On each side of a small drone, a skid joins the front foot to the rear one and stops them spreading in soft sand. That makes 12,000 a year.

The datum is midway between the feet, on the skid's axis. The feet are centred at 100 mm either way, 8.5 mm above the ground. Each has a round 6.1 mm bore, open toward the middle and closed 8.5 mm beyond the foot's centre. The skid is bonded into both.

Worst case: the drone lands with its bait, and a stone under the middle of one skid takes the load of both feet, 66 N. The skid shouldn't stay bent. It gets wet with sea water and scraped by sand; keep it light.

Taken as a beam resting on the feet's centres, the skid sees 66 x 200 / 4 = 3,300 N mm from the stone. The bores allow 6 mm outside with room for glue. A tube of 6 x 1 mm has a section modulus of 17 mm³, so the stress is 194 MPa. 6061-T6 yields at about 276, so the skid springs back; the bonded ends help further.

Drawn tube in that alloy is bought by length, sawn and anodised. No other work is needed, because glue holds it and no hole weakens the span.

Its length is 217 mm, from the closed end of one bore to that of the other. That gives the glue all of each bore, and the bore ends set the distance between the feet without a jig.

The part in CadQuery (millimetres):

```python
"""Skid."""

import cadquery as cq

FOOT_AT = (130.5, 100)
SKID_D = 6
LEG_WALL = 1
SKID_OVER = 8.5
SKID_L = 2 * (FOOT_AT[1] + SKID_OVER)


result = (
    cq.Workplane("XY")
    .workplane(offset=-SKID_L / 2)
    .circle(SKID_D / 2)
    .circle(SKID_D / 2 - LEG_WALL)
    .extrude(SKID_L)
)
```
